On the outside of an arm prosthesis's socket, a switch lead in a 3 mm nylon sleeve needs one fixed point so that it doesn't flap or catch on clothes. The socket offers a flat pad 29 mm long and 11 mm wide, with two pilot holes for 2.2 mm tapping screws, 18 mm apart on its long centre line. The sleeve runs along that line, its centre between 4 and 5 mm above the pad. The lead's free end carries a plug. Loads are only tugs on the lead. It lies under clothing, in sweat, and we need 60 a year.

Sweat and a rubbing sleeve decide the material: stainless 316L. 303 machines more easily, but its sulphur lets sweat pit it. The part is one piece, milled from both sides. Its base is a round-ended plate, 28 × 10 × 1.5 mm, which stays inside the pad's edge, with two 2.4 mm clearance holes at 18 mm.

A block in the middle, 9 × 7 mm and 7.5 mm high, guides the lead. Its hole is 3.2 mm, so the 3 mm sleeve slides through without being pinched, and it is drilled lengthwise in a jig, 4.6 mm above the pad. That leaves 1.3 mm of steel over the hole and 1.9 mm at each side, ample for a tug. The sleeve runs right over the screws, and pan heads would foul it: they are 1.8 mm high and would reach 3.3 mm above the pad, but its underside lies at 3.1 mm. So the two screw holes are countersunk at 90° to 4.4 mm across, which is 1 mm deep, for 2.2 mm tapping screws with countersunk heads. These lie flush with the plate, at least 1.5 mm under the sleeve. Raising the sleeve's hole won't do instead: to clear pan heads it must lie above 4.9 mm, and with 0.1 mm of play the sleeve's centre could then pass 5 mm. A closed hole can't let the lead jump out, at the price of threading it from the end, with its plug off, and after the screws are in, since the sleeve covers them. The block's corners have a 2 mm radius, and the part is tumbled, so that no edge catches on a sleeve.

CAD program (build123d, mm):

```python
"""Cord retainer, of stainless steel 316L."""

from build123d import *

CLEARANCE = {2: 2.4, 2.5: 2.9, 3: 3.4, 4: 4.5}
RETAINER_SCREWS = 18
SUNK_HEAD = 4.4  # of a 2.2 mm tapping screw; it lies flush, so that the sleeve clears it
DOWN = (Align.CENTER, Align.CENTER, Align.MAX)
CUT = Mode.SUBTRACT
RETAINER_PLATE, RETAINER_CABLE_HEIGHT = (28, 10, 1.5), 4.6

with BuildPart() as retainer:
    with BuildSketch():
        SlotOverall(*RETAINER_PLATE[:2])
        with GridLocations(RETAINER_SCREWS, 0, 2, 1):
            Circle(CLEARANCE[2] / 2, mode=CUT)
    extrude(amount=RETAINER_PLATE[2])
    with Locations((0, 0, RETAINER_PLATE[2])), GridLocations(RETAINER_SCREWS, 0, 2, 1):
        Cone(CLEARANCE[2] / 2, SUNK_HEAD / 2, (SUNK_HEAD - CLEARANCE[2]) / 2, align=DOWN, mode=CUT)  # 90 degrees
    with BuildSketch():
        RectangleRounded(9, 7, 2)
    extrude(amount=7.5)
    with Locations((0, 0, RETAINER_CABLE_HEIGHT)):
        Cylinder(1.6, 12, rotation=(0, 90, 0), mode=CUT)

result = retainer.part
```
